- Closes the palm side of a prosthetic hand and backs its rubber grip pad.
- Datum: wrist face centre; x to the index side, y out of the palm, z to the fingers.
- Back cover meets it at y 0: 44 mm wide at z 9, 68 at z 30, 85 at z 100. A lip 1.4 mm high stands up inside the joint from z 32 to 83.
- Chassis face at y 3, with 2.3 mm holes at (x, z) (3.3, 78.5), (-16.6, 75.6), (-10.4, 30), (22.2, 78); M2 threads lie behind them in the back cover.
- Four finger drives, 13 mm wide, with 8.9 mm nuts reaching y 7.7, slide out forwards. Closed fingers need the space from 10.8 mm below each knuckle.
- Knuckles, index to little: y -3, (x, z) (34.5, 105.5), (12, 109.5), (-9.5, 103), (-30.5, 98.5); fingers and drives lean 4, -1, -6 and -9° from z toward x. The index drive is also rolled 9° about its length, so its nut reaches y 8.3.
- The thumb swings above y 9.4, between x 4 and 49, z 12 and 59; its mount rises from the chassis within x 5 to 30, z 13 to 31.
- Carried objects press with 40 N. Skin oils, -5 to 45 °C.
- 600 a year.

The cover is a curved shell with many openings, wanted in one size, so it is moulded in PC-ABS with a 1.8 mm wall and 1.5° draft.

Four hollow posts stand on the chassis, so grip loads and screw clamping pass to metal and not round the rim. Each takes an M2 cap screw, its head seated at y 11.5, below the palm's surface.

The front edge has a stepped notch for each drive, wide for the housing and narrow for the nut, so a whole finger draws out with the cover in place. The thumb's hollow is a tub with its own 1.8 mm wall, but up to x 31 and z 40.5, where the mount comes through, it has neither floor nor side wall. A rebate in the inner half of the side walls takes the back cover's lip with 0.1 mm play and keeps the seam in line. The grip pad is bonded in a recess 0.5 mm deep, which protects its edge from peeling.

The model, in build123d:

```python
"""Palm cover."""

import functools
import math
from bisect import bisect
from itertools import accumulate
from build123d import *

PLAN = Plane.XZ
Y = Vector(0, 1, 0)
Z = Vector(0, 0, 1)
CLEAR = {2: 2.3, 3: 3.3, 4: 4.5}
DRAFT = 1.5
KNUCKLE_Y = -3
PROXIMAL, LITTLE_PROXIMAL = 42, 34
FINGERS = {"index": (34.5, 105.5, 4, PROXIMAL, 0), "middle": (12, 109.5, -1, PROXIMAL, 0), "ring": (-9.5, 103, -6, PROXIMAL, 0), "little": (-30.5, 98.5, -9, LITTLE_PROXIMAL, 78)}
ROLL = {"index": 9}  # its hinge is tilted, so that it closes toward the middle finger and both tips land on the thumb, 14 apart
NEIGHBOURS = list(zip(FINGERS, list(FINGERS)[1:]))
PALM_ROWS = [(9, -22, 22, 22, 22, 2, 2), (16, -26, 30.5, 23, 23, 2.3, 2.2), (30, -29.5, 38.8, 23.5, 23, 2.7, 2.4), (45, -32, 41, 23, 20.5, 3, 2.4),
             (62, -34.5, 42, 21.5, 16.5, 3.8, 2.4), (76, -37, 43, 19.5, 14.5, 5.2, 2.4), (89, -39, 43.9, 17, 13, 8.5, 2.4), (100, -40.4, 44.7, 15.2, 12, 13, 2.3),
             (114, -41.5, 45.4, 14.3, 11, 13, 2.3)]
VALLEY_DEPTH, VALLEY_WIDTH, VALLEY_RUN = 0.64, (3.9, 7.5), 42  # between the knuckle ridges: share of the height; half width at the web and at the far end; length
COVER_WALL, PALM_END = 1.8, -10.8
LAP_Z, LAP_HEIGHT, LAP_PLAY = (32, 83), 1.4, 0.1  # a lip along each side of the back cover, in a rebate of the palm cover
PAD_OUTLINE = [(-22, 35, 6), (0, 35, 5), (1, 67, 8), (32, 67, 4), (34, 87, 4), (10, 90, 4), (8, 72.5, 3), (-27, 70, 5)]
PAD_SUNK = 0.5
COVER_SCREWS = [(3.3, 78.5), (-16.6, 75.6), (-10.4, 30), (22.2, 78)]
COVER_SEAT = 11.5
CHASSIS_Y = (-10, 3)
HOUSING = 13
GUIDE = 9
GUIDE_TOP = 6
NUT_PIN_Y = 8.5
THUMB_WINDOW, WINDOW_SILL = [(9.5, 12, 6), (49, 12), (49, 59, 1), (28, 59, 8), (10.5, 51, 10), (3, 25, 14)], 9.4
LUG_OPENING = (31, 40.5)  # the thumb's hollow has neither floor nor side wall of its own up to this x and z


def turned(point, degrees):
    """A point (x, z) turned by so many degrees from z toward x."""
    c, s = math.cos(math.radians(degrees)), math.sin(math.radians(degrees))
    return point[0] * c + point[1] * s, point[1] * c - point[0] * s


def plus(a, b, times=1):
    return tuple(u + times * v for u, v in zip(a, b))


def outline(*corners):
    """A face with these corners, (u, v) or (u, v, radius)."""
    points, runs = [Vector(*c[:2]) for c in corners], []
    for k, corner in enumerate(corners):
        p, radius = points[k], corner[2] if len(corner) > 2 else 0
        a, b = (points[k - 1] - p).normalized(), (points[(k + 1) % len(points)] - p).normalized()
        half = math.radians(a.get_angle(b)) / 2
        runs.append((p + a * (radius / math.tan(half)), p + (a + b).normalized() * (radius / math.sin(half) - radius), p + b * (radius / math.tan(half))) if radius else (p,))
    return closed(runs)


def closed(runs):
    """The face inside arcs (three points) and corners (one), joined by straight lines."""
    edges = []
    for run, after in zip(runs, runs[1:] + runs[:1]):
        edges += [Edge.make_three_point_arc(*run)] if len(run) == 3 else []
        edges += [Edge.make_line(run[-1], after[0])] if (after[0] - run[-1]).length > 1e-6 else []
    face = Face(Wire(edges))
    return face if face.normal_at().Z > 0 else -face


def between(rows, places, place):
    """The row at a place, on curves that pass through the given rows and never overshoot them."""
    rates = [[(v - u) / (q - p) for u, v in zip(a, b)] for a, b, p, q in zip(rows, rows[1:], places, places[1:])]
    slopes = [rates[0], *([2 * p * q / (p + q) if p * q > 0 else 0 for p, q in zip(a, b)] for a, b in zip(rates, rates[1:])), rates[-1]]
    k = min(max(bisect(places, place) - 1, 0), len(rows) - 2)
    h = places[k + 1] - places[k]
    t = (place - places[k]) / h
    return [(1 + 2 * t) * (1 - t) ** 2 * a + t * (1 - t) ** 2 * h * p + t * t * (3 - 2 * t) * b + t * t * (t - 1) * h * q for a, b, p, q in zip(rows[k], rows[k + 1], slopes[k], slopes[k + 1])]


def row_at(rows, z):
    return between(rows, [r[0] for r in rows], z)


def arch(x0, x1, height, across, upward, count):
    """Points (x, height) at even steps along a full arch, whose sides lean in by the draft."""
    rise = [(t, abs(math.sin(t)) ** (2 / upward)) for t in (k * math.pi / 600 for k in range(601))]
    fine = [((x0 + x1) / 2 + ((x1 - x0) / 2 - abs(height) * r * math.tan(math.radians(DRAFT))) * math.copysign(abs(math.cos(t)) ** (2 / across), math.cos(t)), height * r) for t, r in rise]
    run = [0, *accumulate(map(math.dist, fine, fine[1:]))]
    spots = [(bisect(run, s := run[-1] * k / count) - 1, s) for k in range(1, count)]
    return [(x1, 0), *(plus(fine[i], plus(fine[i + 1], fine[i], -1), (s - run[i]) / (run[i + 1] - run[i])) for i, s in spots), (x0, 0)]


def curve(points, z, y=0):
    """A smooth edge through an arch's points, standing on y."""
    step, lean = math.dist(points[0], points[1]), math.tan(math.radians(DRAFT))
    ways = [Vector(-lean, way * math.copysign(1, points[1][1])) * step for way in (1, -1)]
    return Edge.make_spline([Vector(x, y + h, z) for x, h in points], ways, parameters=list(range(len(points))), scale=False)


def finger_x(name, z):
    """Where a finger's middle line crosses this z of the hand."""
    x, knuckle_z, fan = FINGERS[name][:3]
    return x + (z - knuckle_z) * math.tan(math.radians(fan))


def palm_points(z, side, wall=0):
    """The palm's outline (x, y) at z, less a wall: side -1 is the back, with its valleys between the knuckles, and 1 the palm."""
    _, x0, x1, back, palm, across, upward = row_at(PALM_ROWS, z)
    points = arch(x0, x1, back if side < 0 else palm, across, upward, 56 if side < 0 else 24)
    for a, b in NEIGHBOURS if side < 0 else ():
        t = min(max(1 - ((FINGERS[a][1] + FINGERS[b][1]) / 2 - z) / VALLEY_RUN, 0), 1)
        middle, width = (finger_x(a, z) + finger_x(b, z)) / 2, VALLEY_WIDTH[1] + (VALLEY_WIDTH[0] - VALLEY_WIDTH[1]) * t
        points = [(x, h * (1 - VALLEY_DEPTH * (t * t * (3 - 2 * t)) ** 1.5 * math.exp(-((x - middle) / width) ** 2))) for x, h in points]
    inward = [(-1, 0), *(((a[1] - b[1]) / math.dist(a, b), (b[0] - a[0]) / math.dist(a, b)) for a, b in zip(points, points[2:])), (1, 0)]
    return [(x + wall * u, side * (h + wall * v)) for (x, h), (u, v) in zip(points, inward)]


@functools.cache
def palm_half(side, wall=0):
    """One half of the palm as a solid, less a wall; the room inside runs past the seam and the wrist edge."""
    z0, z1, sections = PALM_ROWS[0][0] - 0.3 * wall, PALM_ROWS[-1][0] + 0.3 * wall, []
    for z in (z0 + (z1 - z0) * k / 21 for k in range(22)):
        points = palm_points(z, side, wall)
        foot = [points[-1], *([(points[-1][0], -side * wall), (points[0][0], -side * wall)] if wall > 0 else []), points[0]]
        sections.append(Wire([curve(points, z), *(Edge.make_line((*a, z), (*b, z)) for a, b in zip(foot, foot[1:]))]))
    return Solid.make_loft(sections)


def knuckle_place(name, rolled=True):
    x, z, fan = FINGERS[name][:3]
    return Pos(x, KNUCKLE_Y, z) * Rot(0, fan, 0) * Rot(0, 0, ROLL.get(name, 0) * rolled)


def roll_slope(name):
    return math.tan(math.radians(ROLL.get(name, 0)))


def on_palm(name, x, z):
    """A point (x, z) of a finger, as (x, z) of the hand."""
    return plus(FINGERS[name][:2], turned((x, z), FINGERS[name][2]))


def through(face, y0, y1, lean=0):
    """A plan outline drawn out from y0 to y1; it drops toward the wrist by lean degrees."""
    return Solid.extrude(PLAN.offset(-y0) * face, (0, y1 - y0, -abs(y1 - y0) * math.tan(math.radians(lean))))


def spun(*corners, at=Plane.XY):
    """A profile (radius, z) turned about z."""
    return at * Solid.revolve(PLAN * outline(*corners), 360, Axis.Z)


def post(at, y0, y1, d, taper=DRAFT):
    """A round boss or core along y at (x, z): d across at y0, growing toward y1."""
    high = abs(y1 - y0)
    return Solid.make_cone(d / 2, d / 2 + high * math.tan(math.radians(taper)), high, Plane((at[0], y0, at[1]), z_dir=Y * (y1 - y0)))


def drafted(width, y0, y1, z0, z1, taper=1):
    """A block that is so wide at y0 and narrows all round toward y1."""
    less = abs(y1 - y0) * math.tan(math.radians(taper))
    return Solid.make_loft([Wire.make_polygon([(s * (width / 2 - e), y, z) for s, z in ((-1, z0 + e), (1, z0 + e), (1, z1 - e), (-1, z1 - e))]) for y, e in ((y0, 0), (y1, less))], ruled=True)


NUT_WIDTH = GUIDE - 0.1


def seam_lap(play=0):
    """The lips of the back cover, or with play the rebates of the palm cover."""
    z0, z1, near, far = LAP_Z[0] - play, LAP_Z[1] + play, COVER_WALL / 2 + LAP_PLAY + 0.05 - play, COVER_WALL + 0.2 + play
    corners = [(near, -1), (near + 0.05, LAP_HEIGHT + play - 0.3), (near + 0.3, LAP_HEIGHT + play), (far, LAP_HEIGHT + play), (far + 0.05, -1), (far + 0.1, -6), (far - 0.3, -6)]
    rows = [row_at(PALM_ROWS, z0 + (z1 - z0) * k / 8) for k in range(9)]
    return [Solid.make_loft([Wire.make_polygon([(row[side] + inward * x, y, row[0]) for x, y in corners]) for row in rows]) for side, inward in ((1, 1), (2, -1))]


def palm_line(back=0):
    """The palm cover's plan: it ends where the closed fingers begin."""
    ends = [(*on_palm(f, s * 8.5, PALM_END - back - (1.5 if (f, s) == ("middle", -1) else 0)), 2) for f in FINGERS for s in (1, -1)]
    return outline((-50, 0), (55, 0), on_palm("index", 20, PALM_END - back), *ends[1:-1], on_palm("little", -20, PALM_END - back))


def palm_room(wall):
    return palm_half(1, wall) & through(palm_line(wall), -3, 30, DRAFT)


def drive_gates(grow=0):
    """The notches by which each housing and its nut leave the palm cover; a whole finger with its motor draws out through them."""
    def steps(slope):
        wide, narrow = HOUSING / 2 + 0.3 + grow + GUIDE_TOP * slope, NUT_WIDTH / 2 + 0.5 + grow + (NUT_PIN_Y + 1.5) * slope
        return [(wide + 0.3, 0), (wide, GUIDE_TOP + 1.6 + grow), (narrow + 0.3, GUIDE_TOP + 1.6 + grow), (narrow, NUT_PIN_Y + 4 + grow, 1)]

    return [knuckle_place(f, False) * Solid.extrude(Pos(0, 0, PALM_END - 7) * outline(*steps(0), *((-x, *rest) for x, *rest in steps(roll_slope(f))[::-1])), Z * 10) for f in FINGERS]


def thumb_window(wall=0):
    """The hollow in which the thumb swings."""
    face = outline(*THUMB_WINDOW)
    more = 2 * wall / face.bounding_box().size.X
    return Solid.make_loft([(PLAN.offset(-y) * face.scale(size + more, about=face.center())).outer_wire() for y, size in ((WINDOW_SILL - wall, 1), (26 + wall, 1.04))], ruled=True)


sole, neck = CHASSIS_Y[1], COVER_SEAT - 1.8
bosses = [spun((0, sole), (2.4, sole), (2.55, neck - 1.5), (3.4, neck), (3.8, 26), (0, 26), at=Plane((x, 0, z), z_dir=Y)) for x, z in COVER_SCREWS]
tub = thumb_window(COVER_WALL) - drafted(2 * LUG_OPENING[0], sole, 30, 0, LUG_OPENING[1], DRAFT)
with BuildPart() as cover:
    add(palm_half(1))
    add(through(palm_line(), -3, 30, DRAFT), mode=Mode.INTERSECT)
    add(palm_room(COVER_WALL) - bosses - tub, mode=Mode.SUBTRACT)
    add(drive_gates(), mode=Mode.SUBTRACT)
    add(seam_lap(LAP_PLAY), mode=Mode.SUBTRACT)
    add(thumb_window(), mode=Mode.SUBTRACT)
    add(through(outline(*PAD_OUTLINE), 5, 30) - palm_half(1, PAD_SUNK), mode=Mode.SUBTRACT)
    for at in COVER_SCREWS:
        add([post(at, COVER_SEAT, 26, 4.2, 1), post(at, COVER_SEAT + 1, 0, CLEAR[2], 0.5)], mode=Mode.SUBTRACT)

result = cover.part
```
